Two halves clamp the top of a hydraulic jar hoist; design the one at y > 0. Datum: ram axis, split at y = 0, mounting plate at height 0 (mm).

- Held in the bore: cylinder, 57 outside, to height 35; then the ram's bush, 50 outside, to 161. The 40 ram passes out above.
- Key at +x: 20 wide across the split, 66 high, middle at 99. Two 8 mm cross dowels at x 44, heights 79 and 119, reach 20 into this half.
- At -x: 16 mm sensor at 111, its lead going down; grease nipple at 138.
- M8 screws: up through the plate at x -22 and 45, y 36; into the other half at x ±38, heights 39 and 154.
- Cover at x -64: M4 at y 52.5, heights 69 and 155.

The worktop opening ends at y 66. Loads: 655 N sideways; 1.6 kN upward on the bush at full stroke. 30 a year.

The many bores and cross holes call for a solid block, so this half is milled from 6061-T6, 64 mm deep and 166 mm high. It stops 0.25 mm short of the split. With the same on the other half, the clamp screws grip cylinder and bush before the blocks meet.

Above the bush a 5 mm lip with a 44 mm bore lets the ram through and holds the bush down against the 1.6 kN at full stroke. A 51 mm relief under the lip gives the boring tool room to run out.

The lower dowel sits in a round hole and places the key. The upper one lies in an upright 10 x 8 mm slot and only stops the key turning, so the two do not fight over height. Clamp screw heads sink in 14 mm wells, down to 30 mm from the split. Sensor and nipple get 17 mm bores, and a groove leads the sensor's cable down.

The part in OpenSCAD (millimetres):

```openscad
// Inner guide half.

$fn = 96;
eps = 0.01;

FRAME_Z1 = 1055;
CYLINDER_D = 57;
HOIST_PLATE_T = 10;
GUIDE_X = [-64, 66];
GUIDE_HALF = 64;
GUIDE_Z0 = FRAME_Z1 + HOIST_PLATE_T;
GUIDE_Z1 = 1231;
GUIDE_FEET = [for (x = [-22, 45]) [x, 36]];
GUIDE_CLAMPS = [for (i = [-1, 1], z = [1104, 1219]) [i * 38, z]];
CLAMP_WELL = [14, 30];  // diameter, and its floor from the split
BUSH_D = 50;
BUSH_Z0 = 1100;
BUSH_Z1 = 1226;
NIPPLE_Z = 1203;
GUIDE_GAP = 0.5;
GUIDE_LIP = 44;
GUIDE_EDGE = 1.5;
GUIDE_RELIEF = [51, 20];  // for the boring head to run out in
KEY_W = 20;
KEY_ZC = 1164;
KEY_H = 66;
KEY_DOWELS = [for (j = [-1, 1]) [44, KEY_ZC + j * 20]];
// the lower dowel places the key; the upper lies in upright slots, and only keeps it from turning
DOWEL_SLOT = [10, 8];
DOWEL_SEAT = 21;
KEY_SLOT = [KEY_H + KEY_W + 1, KEY_W];
SENSOR_Z = 1176;
SENSOR_BORE = 17;
SENSOR_WAY = [20, 18, 15];  // width, depth, and reach above the sensor
COVER_SCREWS = [for (z = [1134, 1220]) [52.5, z]];
M4_PITCH = 0.7;
M8_PITCH = 1.25;
M8_CLEAR = 9;

ALONG_X = [0, 90, 0];
ALONG_Y = [0, 90, 90];

// Height above the guide's foot.
function up(z) = z - GUIDE_Z0;

// The stock drill that goes before a tap.
function core_size(m, pitch) = round(10 * (m - pitch + 0.01)) / 10;

// A round cutter between two heights.
module drill(d, z0, z1) {
    translate([0, 0, z0]) cylinder(d = d, h = z1 - z0);
}

// Blind tapped hole; the core hole runs three pitches further.
module tap(m, pitch, depth) {
    drill(m, -eps, depth);
    drill(core_size(m, pitch), -eps, depth + 3 * pitch);
}

// A round-ended cutter between two heights, its overall length along x.
module slot(length, width, z0, z1) {
    translate([0, 0, z0])
        linear_extrude(z1 - z0)
            hull()
                for (i = [-1, 1])
                    translate([i * (length - width) / 2, 0]) circle(d = width);
}

// The block, with its upper outer edge chamfered.
module guide_block() {
    y0 = GUIDE_GAP / 2;
    h = up(GUIDE_Z1);
    translate([GUIDE_X[0], 0, 0])
        rotate([90, 0, 90])
            linear_extrude(GUIDE_X[1] - GUIDE_X[0])
                polygon([
                    [y0, 0],
                    [GUIDE_HALF, 0],
                    [GUIDE_HALF, h - GUIDE_EDGE],
                    [GUIDE_HALF - GUIDE_EDGE, h],
                    [y0, h]
                ]);
}

// Half of the ram's guide, split on y = 0. The pair clamps the cylinder's top and the bush, and holds the key.
difference() {
    guide_block();

    // cylinder, bush, relief and lip
    drill(CYLINDER_D, -eps, up(BUSH_Z0), $fn = 192);
    drill(BUSH_D, -eps, up(BUSH_Z1), $fn = 192);
    drill(GUIDE_RELIEF[0], up(BUSH_Z1) - GUIDE_RELIEF[1], up(BUSH_Z1), $fn = 192);
    drill(GUIDE_LIP, -eps, up(GUIDE_Z1) + eps, $fn = 192);

    // key and its dowels
    translate([0, 0, up(KEY_ZC)])
        rotate(ALONG_X) slot(KEY_SLOT[0], KEY_SLOT[1], 0, GUIDE_X[1] + eps);
    translate([KEY_DOWELS[0][0], 0, up(KEY_DOWELS[0][1])])
        rotate(ALONG_Y) drill(DOWEL_SLOT[1], 0, DOWEL_SEAT);
    translate([KEY_DOWELS[1][0], 0, up(KEY_DOWELS[1][1])])
        rotate(ALONG_Y) slot(DOWEL_SLOT[0], DOWEL_SLOT[1], 0, DOWEL_SEAT);

    // sensor, nipple and the way for the cable
    for (z = [SENSOR_Z, NIPPLE_Z])
        translate([0, 0, up(z)])
            rotate(ALONG_X) drill(SENSOR_BORE, GUIDE_X[0] - eps, 0);
    translate([GUIDE_X[0], 0, 0])
        rotate(ALONG_X)
            slot(2 * (up(SENSOR_Z) + SENSOR_WAY[2]), SENSOR_WAY[0], -eps, SENSOR_WAY[1]);

    // cover screws and feet
    for (p = COVER_SCREWS)
        translate([GUIDE_X[0], p[0], up(p[1])])
            rotate(ALONG_X) tap(4, M4_PITCH, 11);
    for (p = GUIDE_FEET)
        translate(p) tap(8, M8_PITCH, 18);

    // clamp screws
    for (p = GUIDE_CLAMPS)
        translate([p[0], 0, up(p[1])])
            rotate(ALONG_Y) {
                drill(M8_CLEAR, 0, GUIDE_HALF + eps);
                drill(CLAMP_WELL[0], CLAMP_WELL[1], GUIDE_HALF + eps);
            }
}
```
